We need the seat for the rear edge of a robot's removable deck, 50 a year. Datum: the outer face and top edge of the hull's stern wall, on the centreline. The wall is 2.5 mm steel and the seat stands on it. Side seats end at 322 mm left and right and reach 3 mm beyond the stern wall's outer face, and their upper faces lie 6 mm above the wall; one foam gasket crosses all of them, so the faces must be flush. Three M5 deck screws come down at 0 and ±170 mm, 9 mm inboard of the wall's outer face. Each reaches 6 mm below the gasket face and passes a 12 mm steel washer set in the foam. Leave at least 5 mm of foam on both sides of each washer. The foam pushes back with up to 80 kPa. Rain and mud outside, electrics inside.

The seat has to be flat, flush with its neighbours and thick enough to hold a thread. Flat S235 bar does all three: 6 mm thick, sawn to 644 mm to fill the space between the side seats, and welded to the wall in an unbroken run. Its ends are welded to the side seats and dressed flush; left open, these two joints would let rain in under the gasket.

The width is 25 mm. It leaves 6 mm of foam outside each 12 mm washer and 7 mm inside. The foam loads a screw with about 0.08 × 25 × 170 = 340 N, which is little for M5 in 6 mm of steel.

The bar overhangs the wall's outer face by 3 mm, level with the side seats. The three holes lie 0.5 mm outboard of the bar's middle, 12 mm from its outer edge, which puts them at the required 12 - 3 = 9 mm from the wall's face. They are drilled and tapped after welding, so that weld shrinkage does not move them away from the deck's holes.

The model, in CadQuery:

```python
"""Stern rim: x runs along the wall, y outboard, z up.

The origin is the middle of the underside, on the wall's top edge level and 9.5 mm inboard of the wall's outer face.
"""

import cadquery as cq

RIM_T, RIM_W, RIM_X, RIM_Y = 6, 25, 695, 347
END_SCREW_X = 683
END_SCREW_PITCH = 170
DECK_SCREW = 5
END_SCREWS = [k * END_SCREW_PITCH for k in (-1, 0, 1)]
STERN_RIM_HOLES = [(y, END_SCREW_X - RIM_X + RIM_W / 2) for y in END_SCREWS]
END_RIM_L = 2 * (RIM_Y - RIM_W)

result = (
    cq.Workplane("XY")
    .rect(END_RIM_L, RIM_W)
    .pushPoints(STERN_RIM_HOLES)
    .circle(DECK_SCREW / 2)
    .extrude(RIM_T)
)
```
